A toy robot's right shin is a hollow shell split on the leg's middle plane, and this half faces the other leg. Positions are from the ankle axis and that plane. The foot's 9 mm ankle pivot reaches 34 mm out. The knee axis is 8 mm ahead and 74 mm up; there the thigh brings a round tongue, 26 mm across and 15 mm to each side, whose front edge reaches 18 mm from the axis, with an 8 mm trunnion that ends 20 mm out. Beyond the tongue the thigh has a round recess 30 mm across, and at the ankle the foot's shell has a round opening 44 mm across. A 3 mm steel pin, 28 mm long, crosses the plane 12 mm behind and 70 mm up and carries a link 16 mm wide. Knee and ankle turn about 11° and 5° each way, and no bearing or pin seat takes more than 25 N. The robot's centre plane, 50 mm inboard, is the limit sideways. 100,000 a year, for dry indoor use.

Shell and bearings are one piece here: slow joints under 25 N can run directly in ABS. The knee boss holds the trunnion over 4.7 mm, so the pressure is 25/(8 × 4.7) = 0.7 MPa. The ankle boss starts 27 mm out and holds the pivot over 7 mm.

The fork opens to 15.3 mm from the split, 0.3 mm clear of the thigh's tongue. The link's slot opens to 8.3 mm, and beyond it, past a 0.4 mm lead-in, a 3.02 mm bore seats the steel pin over 5.3 mm. Round discs cover knee and ankle from outside, so no gap opens as they turn.

The wall is 2.2 mm, 1.5 mm under the recessed flank and 1.15 mm in a shallow ring round the knee. Four screws enter wells on this half, where the other leg hides them, and their bosses take the mating half's spigots to align the split. Fork, slot and ankle room have edges leaning 4°, so a two-plate mould shuts off along them without slides.

The part in FreeCAD (millimetres):

```python
"""Right shin inner. From the ankle axis at the split, X runs to the rear, Y up and Z toward the other leg."""

import math
import FreeCAD as App
import Part
from FreeCAD import Vector

WALL, DRAFT, RIB_DRAFT = 2, 1, 0.6
RUN, SEAT = 0.25, 0.1  # play across a journal, and a side in a seat
BELOW, ABOVE = -4, 50  # ribs and bosses run between these heights, as far as the shell has room
CLEAR_D, WELL_D, WELL_BOSS_D = 2.2, 4.3, 6.7
SPIGOT_D, SPIGOT_H, SCREW_SEAT = 3.8, 1.2, 2.6  # each boss enters the well opposite
LEAD_IN, SNUG = 0.4, 0.02  # chamfer of what is put together; play of a key, or of a steel pin in its seat
SHIN_TOP = (-8, 74)  # the knee, from the ankle
TRUNNION_D = 8
KNEE_R = 14.5
KNEE_W = 25
TONGUE_W = 15
KNEE_GAP, KNEE_GAP_H = 14, 19.7  # in the shin's lip, behind the knee's disc
SHIN = [(-29.5, 70, 4), (-30, 48, 60), (-36.5, 19, 60), (-40, 6.5, 7), (-33, 0.5, 8), (-31, -16, 5), (31, -16, 5), (33.5, -1, 8), (38.5, 10, 16), (34, 35, 50), (14, 64, 20), (13, 70, 4)]
SHIN_ROWS = [(10, 0.4, 0.5, 0.3, 0.3), (20, 1.2, 2.5, 0.6, 0.6), (27, 4, 9, 1.2, 1.2), (31, 13, 20, 7, 7), (32, 28, 30, 30, 30)]
SHIN_SWELL = [(-16, 0.96), (8, 1), (30, 0.88), (55, 0.75), (70, 0.72)]
SHIN_SCREWS = [(-24.5, 52), (19, 43), (-30, 14), (31, 17)]
SHIN_WALL, SHIN_STEP, SHIN_LIP, SHIN_HEM = 2.2, 0.7, 64.5, -7
SHIN_FLANK = [(-26, 75, 0), (-27, 46, 60), (-34, 7, 0), (-45, 6, 0), (-45, -25, 0), (45, -25, 0), (45, 2.5, 0), (27, 4, 3), (24, 32, 40), (6, 60, 0), (6, 75, 0)]
SHIN_TAB, SHIN_TAB_W = [(-33, 17, 0), (-45, 11.5, 4), (-49, 3.2, 1.5), (-33, 3.2, 0)], 11
BRACKET, BRACKET_W = [(2, 77, 0), (19.5, 77.5, 2), (20.5, 66, 5), (15, 57, 0), (2, 57, 0)], 17
ANKLE_R, ANKLE_W, ANKLE_FACE_R = 21.5, 38.5, 16.3
WINDOW_LEAN = 4
KNEE_PIN = (20, -4)  # from the knee
LINK_PIN_D = 3
KNEE_PIN_L = 28
KNEE_LINK_W = 16
FORK_W, FORK_SIDE, LINK_SLOT_W = TONGUE_W + 0.3, 6.6, KNEE_LINK_W / 2 + 0.3  # in the shin's top, from the seam and from the ankle
LINK_SLOT = [(0, 60, 0), (13, 60, 0), (17, 66.5, 0), (17, 80, 0), (0, 80, 0)]  # in the shin's bracket
LINK_POCKET = [(8.2, 60, 0), (12.2, 60, 0), (16.3, 66.6, 0), (16.3, 73.8, 0), (8.2, 73.8, 0)]
ANKLE_PIVOT_D = 9
ANKLE_PIVOT_W = 34
SKIN_TOLERANCE = 0.03


def tan(angle):
    return math.tan(math.radians(angle))


def polar(radius, angle, centre=(0, 0)):
    return centre[0] + radius * math.cos(math.radians(angle)), centre[1] + radius * math.sin(math.radians(angle))


def bearing(a, b):
    """The angle of the line from a to b."""
    return math.degrees(math.atan2(b[1] - a[1], b[0] - a[0]))


def oblong(x0, x1, y0, y1, r=0):
    return [(x0, y0, r), (x1, y0, r), (x1, y1, r), (x0, y1, r)]


def outline(corners, grow=0.0, z=0.0):
    """The closed wire round corners (x, y, radius), grown outward."""
    points = [Vector(c[0], c[1], z) for c in corners]
    pairs = list(zip(points, points[1:] + points[:1]))
    sense = math.copysign(1, sum(a.cross(b).z for a, b in pairs))
    ways = [(b - a).normalize() for a, b in pairs]
    turns = [math.atan2(ways[k - 1].cross(w).z, ways[k - 1].dot(w)) * sense for k, w in enumerate(ways)]
    legs = [c[2] * abs(math.tan(t / 2)) for c, t in zip(corners, turns)]
    room = [min(1, 0.9 * (b - a).Length / (legs[k] + legs[(k + 1) % len(legs)] + 1e-9)) for k, (a, b) in enumerate(pairs)]
    ends = []
    for k, corner in enumerate(points):
        before, after, half = ways[k - 1], ways[k], turns[k] / 2
        out = (before + after).cross(Vector(0, 0, sense)).normalize()
        point = corner + out * (grow / math.cos(half))
        if not corners[k][2] or abs(half) < 1e-3:
            ends.append([point])
            continue
        r = max(corners[k][2] * min(room[k - 1], room[k]) + math.copysign(1, half) * grow, 0.2)
        leg = r * abs(math.tan(half))
        ends.append([point - before * leg, point - out * math.copysign(r / math.cos(half) - r, half), point + after * leg])
    edges = []
    for here, following in zip(ends, ends[1:] + ends[:1]):
        if len(here) == 3:
            edges.append(Part.Arc(*here).toShape())
        edges.append(Part.makeLine(here[-1], following[0]))
    return Part.Wire(edges)


def enclosed(faces):
    """The solid within these faces."""
    shell = Part.Compound(faces)
    shell.sewShape()
    return Part.makeSolid(shell.Shells[0])


def slab(corners, z0=BELOW, z1=ABOVE, draft=DRAFT, grow=0.0, true_at=None):
    """The outline raised from z0 to z1. It narrows upward by the draft, and has its sizes at the height true_at (z0 if left out)."""
    true_at = z0 if true_at is None else true_at
    low, high = [outline(corners, grow - (z - true_at) * tan(draft), z) for z in (z0, z1)]
    if any(r for _, _, r in corners):
        return Part.makeLoft([low, high], True, True)
    sides = []
    for a, b in zip(low.Edges, high.Edges):
        a0, a1 = [v.Point for v in a.Vertexes]
        b0, b1 = [v.Point for v in b.Vertexes]
        sides.append(Part.Face(Part.makePolygon([a0, a1, b1, b0, a0])))
    return enclosed([Part.Face(low), *sides, Part.Face(high)])


def pin(at, d, z0, z1, draft):
    """A round of diameter d at z0 that narrows toward z1 by the draft."""
    length = abs(z1 - z0)
    return Part.makeCone(d / 2, d / 2 - length * tan(draft), length, Vector(at[0], at[1], z0), Vector(0, 0, z1 - z0))


def turned(profile, at=(0, 0)):
    """A solid of revolution about Z from (radius, height) points, closed along the axis."""
    points = [(0, profile[0][1]), *profile, (0, profile[-1][1]), (0, profile[0][1])]
    face = Part.Face(Part.makePolygon([Vector(r, 0, z) for r, z in points]))
    return face.revolve(Vector(0, 0, 0), Vector(0, 0, 1), 360).translated(Vector(at[0], at[1], 0))


def bore(at, d, mouth, floor, lead=LEAD_IN):
    """A hole with a lead-in at its mouth."""
    way = math.copysign(1, floor - mouth)
    return turned([(d / 2 + lead + 0.1, mouth - 0.1 * way), (d / 2, mouth + lead * way), (d / 2, floor)], at)


def strip(a, b, width, r=0):
    """Corners of a bar from a to b."""
    angle = bearing(a, b)
    return [(*polar(width / 2, angle + turn, end), r) for end, turn in ((a, 90), (a, -90), (b, -90), (b, 90))]


def rib(a, b, thick):
    """A rib that hangs from the shell's crown."""
    return slab(strip(a, b, thick), draft=-RIB_DRAFT, true_at=0)


def boss(at, d, z0=BELOW):
    return pin(at, d, z0, ABOVE, -RIB_DRAFT)


def eased(table, at):
    """The value at a place, on a smooth curve through the table that never overshoots."""
    places, values = zip(*table)
    rates = [(v1 - v0) / (p1 - p0) for (p0, v0), (p1, v1) in zip(table, table[1:])]
    slopes = [rates[0], *(2 * p * q / (p + q) if p * q > 0 else 0 for p, q in zip(rates, rates[1:])), rates[-1]]
    k = min(max(sum(place <= at for place in places) - 1, 0), len(rates) - 1)
    h = places[k + 1] - places[k]
    t = (at - places[k]) / h
    return (1 + 2 * t) * (1 - t) ** 2 * values[k] + t * (1 - t) ** 2 * h * slopes[k] + t * t * (3 - 2 * t) * values[k + 1] + t * t * (t - 1) * h * slopes[k + 1]


def traced(corners, count):
    """Points round the outline, anticlockwise, closer together where it turns."""
    wire, fine = outline(corners), 8 * count
    step = wire.Length / fine
    points, passed = [], 0
    for edge in wire.OrderedEdges:
        while len(points) < fine and len(points) * step < passed + edge.Length:
            along = (len(points) * step - passed) / edge.Length
            points.append(edge.valueAt(edge.FirstParameter + along * (edge.LastParameter - edge.FirstParameter)))
        passed += edge.Length
    turns = [math.degrees((points[k] - points[k - 1]).getAngle(points[(k + 1) % fine] - points[k])) for k in range(fine)]
    weights = [500 / fine + sum(turns[(k + j) % fine] * (7 - abs(j)) for j in range(-6, 7)) / 49 for k in range(fine)]
    run = [0]
    for weight in weights:
        run.append(run[-1] + weight)
    spots, k = [], 0
    for n in range(count):
        s = run[-1] * n / count
        while run[k + 1] <= s:
            k += 1
        spots.append(points[k] + (points[(k + 1) % fine] - points[k]) * ((s - run[k]) / weights[k]))
    return spots


def pillow(corners, rows, swell, depth, count):
    """A sculpted half body: the outline, lofted up through rows that draw it in, and closed at the last row's height.
    swell scales its height along Y.
    It reaches a little past the seam. With a depth it is the same body that far under the skin."""
    rim = traced(corners, count)
    x0, x1 = min(p.x for p in rim), max(p.x for p in rim)
    y0, y1 = min(p.y for p in rim), max(p.y for p in rim)
    boxes = [(0, x0, x1, y0, y1)] + [(z, x0 + a, x1 - b, y0 + c, y1 - d) for z, a, b, c, d in rows]
    top, a, b, c, d = rows[-1]
    boxes.append((top, x0 + (x1 - x0) * 0.97 * a / (a + b), x1 - (x1 - x0) * 0.97 * b / (a + b), y0 + (y1 - y0) * 0.97 * c / (c + d), y1 - (y1 - y0) * 0.97 * d / (c + d)))

    def mix(a, b, t):
        return [p + (q - p) * t for p, q in zip(a, b)]

    joints = [boxes[0], *(mix(a, b, 0.5) for a, b in zip(boxes[1:-2], boxes[2:-1])), boxes[-1]]

    def box(t):
        k = min(int(t), len(joints) - 2)
        return mix(mix(joints[k], boxes[k + 1], t - k), mix(boxes[k + 1], joints[k + 1], t - k), t - k)

    def ring(t):
        z, a, b, c, d = box(t)
        flat = [(a + (p.x - x0) * (b - a) / (x1 - x0), c + (p.y - y0) * (d - c) / (y1 - y0)) for p in rim]
        return [Vector(u, v, z * eased(swell, v)) for u, v in flat]

    rings, normals = [], []
    for t in [k / 6 for k in range(6 * (len(joints) - 1) + 1)]:
        points, higher = ring(t), ring(t + 0.001)
        normals.append([(points[(k + 1) % count] - points[k - 1]).cross(higher[k] - p).normalize() for k, p in enumerate(points)])
        rings.append(points)
    for _ in range(4):  # evened out, so that the inside doesn't fold under a tight corner
        bands = zip([normals[0], *normals], normals, [*normals[1:], normals[-1]])
        normals = [[sum((row[(k + j) % count] for row in band for j in (-1, 0, 1)), Vector()) for k in range(count)] for band in bands]
    rings = [[p - Vector(n).normalize() * depth for p, n in zip(points, row)] for points, row in zip(rings, normals)]
    rings[0] = [Vector(p.x, p.y, -1 - 0.3 * depth) for p in rings[0]]
    middle = sum(rings[-1], Vector()) / count
    up = sum(normals[-1], Vector()).normalize()
    rings[-1] = [p - up * (p - middle).dot(up) for p in rings[-1]]
    surface = Part.BSplineSurface()
    surface.approximate(Points=[smooth_ring(points) for points in rings], DegMin=3, DegMax=3, Continuity=2, Tolerance=SKIN_TOLERANCE, ParamType="ChordLength")
    skin = surface.toShape()
    ends = [Part.makeFace(Part.Wire([edge]), "Part::FaceMakerBullseye") for edge in skin.Edges if edge.isClosed()]
    return enclosed([skin, *ends])


def smooth_ring(poles):
    """Points on the closed cubic spline of these poles."""
    points = []
    for k in range(len(poles) + 1):
        a, b, c, d = [poles[(k + j) % len(poles)] for j in (-1, 0, 1, 2)]
        points += [(a + b * 4 + c) / 6, (a + b * 23 + c * 23 + d) / 48]
    return points[:-1]


def under_seam():
    return Part.makeBox(300, 600, 40, Vector(-150, -150, -40))


def joined(*solids):
    """Ribs, or openings, as one feature."""
    return solids[0].multiFuse(list(solids[1:])).removeSplitter()


def etched(mark, floor):
    """What lies in the mark and above the floor, a body just under the skin: shallow recesses of even depth."""
    return mark.cut(floor).Solids


def wells(places):
    return [pin(at, WELL_D, SCREW_SEAT, ABOVE, -RIB_DRAFT) for at in places]


def well_bores(places):
    profile = [(SPIGOT_D / 2 + SEAT, BELOW), (SPIGOT_D / 2 + SEAT, SPIGOT_H), (CLEAR_D / 2, SPIGOT_H), (CLEAR_D / 2, SCREW_SEAT + 0.5)]
    return [turned(profile, at) for at in places]


def screw_bosses(places, d, corners):
    """Bosses; where one stands close to the outline's wall, it is joined to it."""
    rim = [(p.x, p.y) for p in traced(corners, 200)]
    solids = []
    for at in places:
        wall = min(rim, key=lambda p: math.dist(p, at))
        solids.append(boss(at, d))
        if math.dist(at, wall) < d / 2 + WALL + 2.2:
            solids.append(rib(at, wall, d - 0.6))
    return solids


def shin_skin(depth=0.0):
    return pillow(SHIN, SHIN_ROWS, SHIN_SWELL, depth, 60)


def shin_ends(grow):
    return [slab(oblong(-50, 50, *span), draft=-RIB_DRAFT, grow=grow, true_at=0) for span in ((SHIN_LIP, 90), (-30, SHIN_HEM))]


def chamfered(corners, top, edge):
    """A slab up from the seam, with a chamfer round its top."""
    return [slab(corners, -1, top - edge), slab(corners, top - edge, top, 45, -(top - edge + 1) * tan(DRAFT))]


def shin_blank():
    """What the two halves of a shin share, from the ankle's axis: discs over knee and ankle, a bracket for the knee link, and an open hem in the foot."""
    blocks = joined(
        *chamfered(SHIN_TAB, SHIN_TAB_W, 1.5),
        *chamfered(BRACKET, BRACKET_W, 4),
        turned([(KNEE_R, 12), (KNEE_R - 0.2, KNEE_W - 3), (11.5, KNEE_W), (8.6, KNEE_W), (7.8, KNEE_W - 0.9), (6.6, KNEE_W - 0.9), (5.8, KNEE_W - 0.2)], SHIN_TOP),
        turned([(ANKLE_R, 22), (ANKLE_R - 0.3, 31), (ANKLE_R - 2.2, 35.5), (ANKLE_FACE_R, ANKLE_W), (11.8, ANKLE_W), (10.6, ANKLE_W - 0.9), (9, ANKLE_W - 0.9), (7, ANKLE_W - 0.3)]),
    )
    outer = shin_skin()
    outer = outer.cut(etched(slab(SHIN_FLANK, draft=-DRAFT, true_at=20), shin_skin(SHIN_STEP)))
    outer = outer.cut(etched(pin(SHIN_TOP, 2 * KNEE_R + 9, 16, 40, -DRAFT), shin_skin(SHIN_STEP + 0.35)))
    outer = outer.cut(shin_ends(0))
    outer = outer.fuse(blocks).cut(under_seam())
    rooms = joined(
        slab(SHIN_TAB, -2, SHIN_TAB_W - WALL, grow=-WALL),
        slab(oblong(-38, -30, 6, 11), -2, SHIN_TAB_W - 3),
        slab(strip((SHIN_TOP[0], SHIN_LIP - 3), (SHIN_TOP[0], SHIN_LIP + 2), KNEE_GAP), 12, KNEE_GAP_H),
        turned([(KNEE_R - WALL, 10), (KNEE_R - WALL - 0.2, KNEE_W - 4), (10.6, KNEE_W - 2.4)], SHIN_TOP),
        turned([(ANKLE_R - WALL, 20), (ANKLE_R - WALL - 0.3, 30.5), (ANKLE_R - 3.9, 34.3), (ANKLE_FACE_R - 0.8, ANKLE_W - 2.5)]),
    )
    hollow = shin_skin(SHIN_WALL).cut(shin_ends(WALL)[0]).fuse(rooms)
    return outer, hollow


def shin_windows():
    """The fork for the thigh's tongue, the slot for the knee link, and the room under the ankle's disc. Their edges lean, so that the mould can shut off along them."""
    fork = pin(SHIN_TOP, 2 * (KNEE_R + 3.7), FORK_W, BELOW, -WINDOW_LEAN)
    fork = fork.cut(slab(oblong(FORK_SIDE, 40, 40, 100), -5, 20, -WINDOW_LEAN, true_at=FORK_W))
    slot = slab(LINK_SLOT, BELOW, LINK_SLOT_W, WINDOW_LEAN, true_at=LINK_SLOT_W)
    return [fork, slot, pin((0, 0), 2 * (ANKLE_R + 0.5), 25, BELOW, -WINDOW_LEAN)]


def shin_half():
    """The inner half, as its outer body and the hollow in it."""
    link_pin, fork, eye = (SHIN_TOP[0] + KNEE_PIN[0], SHIN_TOP[1] + KNEE_PIN[1]), FORK_W, LINK_SLOT_W
    outer, hollow = shin_blank()
    outer = outer.cut(wells(SHIN_SCREWS))
    pin_boss = slab([(7.6, link_pin[1] - 2.9, 0), (link_pin[0] + 2.9, link_pin[1] - 2.9, 2.8), (link_pin[0] + 2.9, 74.5, 0), (7.6, 74.5, 0)], eye, BRACKET_W, -RIB_DRAFT)
    ribs = joined(
        *screw_bosses(SHIN_SCREWS, WELL_BOSS_D, SHIN),
        boss(SHIN_TOP, TRUNNION_D + 3.2, fork),
        boss((0, 0), ANKLE_PIVOT_D + 3.2, 27),
        pin_boss,
    )
    openings = joined(*shin_windows(), slab(LINK_POCKET, 5, BRACKET_W - 2.8)).cut(pin_boss)
    openings = joined(
        openings,
        bore(link_pin, LINK_PIN_D + SNUG, eye, KNEE_PIN_L / 2 + SEAT),
        pin(SHIN_TOP, TRUNNION_D + 0.15, 10, KNEE_W - 2.8, RIB_DRAFT),
        pin((0, 0), ANKLE_PIVOT_D + RUN, 26, ANKLE_PIVOT_W + 0.2, RIB_DRAFT),
        *well_bores(SHIN_SCREWS),
    )
    return outer, hollow.cut(ribs).fuse(openings)


outer, hollow = shin_half()

result = outer.cut(hollow)
Part.show(result)
```
